The rolls of a welding wire feeder turn in front of a flat aluminium plate and carry welding voltage. They need a cover against hands and spatter from the front and from below, removable with one hand tool. Measured from the feed roll's axis, the plate reaches 87 mm to the left, 81 to the right, 82 down and 53 up, and may be tapped where it is free. The wire crosses 20 mm above that axis. Two guide blocks hold it, from 57 mm outward on the left and 52 on the right; their undersides lie 3 mm above the axis and their fronts 35 mm off the plate. A pressure lever behind those fronts must still swing up; its roll, live like the feed roll, reaches 42.6 mm above the axis. In front of the plate, over the right guide block, the screw of a cable clip hangs down to 48.7 mm above the axis. 1,500 a year.

Wire and lever need the upper sides open, and the rolls need the lower ones shut. The cover is therefore a shallow tray, 132 × 106 mm, whose rim passes 3 mm in front of the right guide block and ends 2 mm beside the left one. Below them an apron runs back to within 1 mm of the plate and stops 5 mm short of the blocks' undersides.

The tray ends 46 mm above the feed roll's axis, which is 3.4 mm above the live pressure roll and 2.7 mm under the clip's screw. A tray 6 mm lower would leave the top 2.6 mm of that roll open to a hand from the front.

At this volume a mould is justified. PC-ABS of class V0 insulates and doesn't keep burning after spatter. The tray's walls are 2.5 mm, with corners rounded 1.25 inside and 3.75 outside so that the thickness stays even. Draft is 2° on the tray and 0.6° on the apron.

Two hollow posts reach back to the plate. Their M4 screws sit at the bottom of deep wells, on 3 mm of plastic, so the heads lie far from a hand on the cover. Two raised panels shape the face. The right-hand well lies in one of them, which reaches far enough right to leave a wall of 3 mm beside it. If the panel ended at the well's edge, only a feather of plastic would stand there, which wouldn't mould cleanly.

CAD program (CadQuery, mm):

```python
"""Feeder cover.

The feed roll's axis runs along y through x = -95, z = 200. Seen from the front, x points right and z up; the plate's front lies on y = 20.
"""

import math
import cadquery as cq

CLEARANCE = {3: 3.4, 4: 4.5, 5: 5.5, 6: 6.6, 8: 9, 10: 11, 16: 18}
FRAME_Y = 20
FEEDER_COVER = (-84, 193, 132, 106, -42, -18)  # x, z, width, height, face, rim
COVER_PANELS = [((-116, -25), (150, 195)), ((-142, -94), (175, 220))]  # raised on its face; the first leaves a wall of 3 mm beside its screw's well
FEEDER_COVER_SCREWS = [(-134, 160), (-34, 160)]
APRON_TOP = 198  # below this height the cover reaches back to the plate


def turned(profile, at):
    """A body of revolution along y from (diameter, y), its axis through (x, z)."""
    x, z = at
    return (
        cq.Workplane("XY", origin=(x, 0, z))
        .polyline([(d / 2, y) for d, y in profile])
        .close()
        .revolve(360, (0, 0, 0), (0, 1, 0))
    )


def centred(u, v, radius, at=(0, 0)):
    return (at[0] - u / 2, at[0] + u / 2), (at[1] - v / 2, at[1] + v / 2), radius


def side(us, vs, radius, root, top, draft, edge=0, inset=0):
    """A rounded oblong in x and z, drawn from y = root to y = top with draft and a rounded front edge."""
    (u0, u1), (v0, v1) = us, vs

    def outline(y):
        grown = radius - inset - abs(y - root) * math.tan(math.radians(draft))
        return (
            cq.Workplane("XZ", origin=((u0 + u1) / 2, y, (v0 + v1) / 2))
            .rect(u1 - u0 - 2 * radius, v1 - v0 - 2 * radius)
            .offset2D(grown)
            .val()
        )

    body = cq.Workplane(obj=cq.Solid.makeLoft([outline(root), outline(top)], True))
    if edge:
        body = body.faces("<Y").edges().fillet(edge)
    return body


COVER_T = 2.5
COVER_ROUND = COVER_T / 2  # inside corners of the moulding


def feeder_cover_outside():
    x, z, w, h, face, rim = FEEDER_COVER
    outside = side(*centred(w, h, 6, (x, z)), rim, face + 2, 2, COVER_ROUND + COVER_T)
    first, second = [side(*panel, 6, face + 3, face, 10) for panel in COVER_PANELS]
    # the foot of the raised panels
    foot = cq.selectors.BoxSelector((-143, face + 1.9, 149), (-24, face + 2.1, 221))
    return outside.union(first.union(second)).edges(foot).fillet(COVER_ROUND)


def feeder_cover_room():
    x, z, w, h, face, rim = FEEDER_COVER
    room = side(*centred(w, h, 6, (x, z)), rim, face + 2 + COVER_T, 2, COVER_ROUND, COVER_T)
    for panel in COVER_PANELS:
        room = room.union(side(*panel, 6, face + 3 + COVER_T, face + COVER_T, 45, COVER_ROUND, COVER_T - 3))
    for post in feeder_cover_posts():
        room = room.cut(post)
    return room


def feeder_cover_posts():
    """Each stands on a rounded root: the first behind the cover's face, the second behind a raised panel."""
    floors = FEEDER_COVER[4] + 2 + COVER_T, FEEDER_COVER[4] + COVER_T
    return [
        turned([(0, floor - 0.3), (19, floor - 0.3), (19, floor), (16, floor), (13.9, FRAME_Y), (0, FRAME_Y)], at)
        .edges(cq.selectors.RadiusNthSelector(1))
        .fillet(COVER_ROUND)
        for at, floor in zip(FEEDER_COVER_SCREWS, floors)
    ]


def feeder_cover_wells():
    return [
        turned(
            [
                (0, FEEDER_COVER[4] - 1),
                (11, FEEDER_COVER[4] - 1),
                (9, FRAME_Y - 3),
                (CLEARANCE[4], FRAME_Y - 3),
                (CLEARANCE[4], FRAME_Y),
                (0, FRAME_Y),
            ],
            at,
        )
        for at in FEEDER_COVER_SCREWS
    ]


def feeder_cover_apron():
    x, z, w, h, _, rim = FEEDER_COVER
    plan = centred(w, h, 6, (x, z))
    wall = side(*plan, rim, FRAME_Y - 1, 0.6).cut(side(*plan, FRAME_Y - 1, rim, 0.6, 0, COVER_T - 0.4))
    return wall.intersect(side((x - w, x + w), (z - h, APRON_TOP), 5, rim, FRAME_Y, 2))


cover = feeder_cover_outside().cut(feeder_cover_room())
for post in feeder_cover_posts():
    cover = cover.union(post)
cover = cover.union(feeder_cover_apron())
for well in feeder_cover_wells():
    cover = cover.cut(well)

result = cover
```
